- One of two side walls of the swivelling head that carries a tractor's handlebar arm.
- Datum: y rearward from the axle, z from the ground. The swivel axis is at y -40. The cheek's inner face is 57 mm from the centre plane.
- Arm pivot pin, 20 mm, at (76, 954). Foot pin of the locking springs, 20 mm, at (112, 887). Both pins cross to the opposite cheek.
- It is welded to a floor plate at z 912 to 920, to a 3 mm front strip at y -62 to -59 and z 920 to 940, and to a cross plate under the cap at z 998 to 1004.
- Lamp bracket outside: M5 screws at (34, 984) and (50, 984). A lamp lead in a 10 mm grommet at (18, 968).
- As the head turns, it sweeps over lifting eyes 180 mm from the swivel axis, whose tops are at z 872.
- The springs push 8.2 kN on their pin, shared by both cheeks.
- 50 a year, outdoors.

Each cheek takes 4.1 kN at the spring pin. On a 20 mm pin in 5 mm plate that is 4.1 kN / 100 mm² = 41 MPa of pressure. The thinnest metal beside the pin, 6.6 mm, would see 124 MPa even if it took all of it, so S355 of 5 mm holds the pins without extra bosses. The shape is flat and laser-cut, and one drawing serves both sides.

The outline ties the two pins to the floor plate and the cross plate, and ends at z 1003.5, just under the cap.

The rear lower corner must reach below the spring pin to leave metal round it, down to z 870. There it lies 179 mm from the swivel axis, right over the path of the lifting eyes. A sharp corner would strike their tops by 2 mm, so it is rounded to R20. The other corners have R6.

Welding pulls the plates, so the pin holes are reamed in line through both cheeks afterwards. The program draws them at the finished 20 mm; the laser must cut them to 19 mm, or the reamer finds no metal. The 5 mm holes carry the bracket's screws: they are M5 threads, cut to 4.2 mm and tapped.

CAD program (FreeCAD, mm):

```python
"""Head cheek. y and z are the brief's; x starts at the plate's face, not at the centre plane."""

import FreeCAD as App
import Part
from FreeCAD import Vector

HEAD_Z = 912
CHEEK_T = 5
CHEEK_HEEL, CHEEK_HEEL_R = (128, 870), 20  # this corner swings over the lifting eyes
PIVOT = (76, 954)
GAS_FOOT = (112, 887)
PIN_D = 20
LAMP_Y = 42
BRACKET_SPOTS = [(LAMP_Y - 8, 984), (LAMP_Y + 8, 984)]
LAMP_LEAD = (18, 968)


def holes(spots, d):
    return [Part.makeCylinder(d / 2, CHEEK_T, Vector(0, y, z), Vector(1, 0, 0)) for y, z in spots]


def at_heel(edge):
    return edge.CenterOfMass.distanceToPoint(Vector(CHEEK_T / 2, *CHEEK_HEEL)) < 0.01


outline = [(-64, HEAD_Z - 4), (-22, HEAD_Z - 4), (-2, 872), (25, 872), (58, 894), (100, 870), CHEEK_HEEL, (132, 902), (114, 930), (112, 975), (64, 1003.5),
           (30, 1003.5), (-64, 940)]
points = [Vector(0, y, z) for y, z in outline]
part = Part.Face(Part.makePolygon(points + points[:1])).extrude(Vector(CHEEK_T, 0, 0))

corners = [e for e in part.Edges if e.BoundBox.XLength > CHEEK_T / 2]
part = part.makeFillet(6, [e for e in corners if not at_heel(e)])
part = part.makeFillet(CHEEK_HEEL_R, [e for e in part.Edges if at_heel(e)])

part = part.cut(holes([PIVOT, GAS_FOOT], PIN_D))
part = part.cut(holes(BRACKET_SPOTS, 5))
part = part.cut(holes([LAMP_LEAD], 10))

result = part
Part.show(result)
```
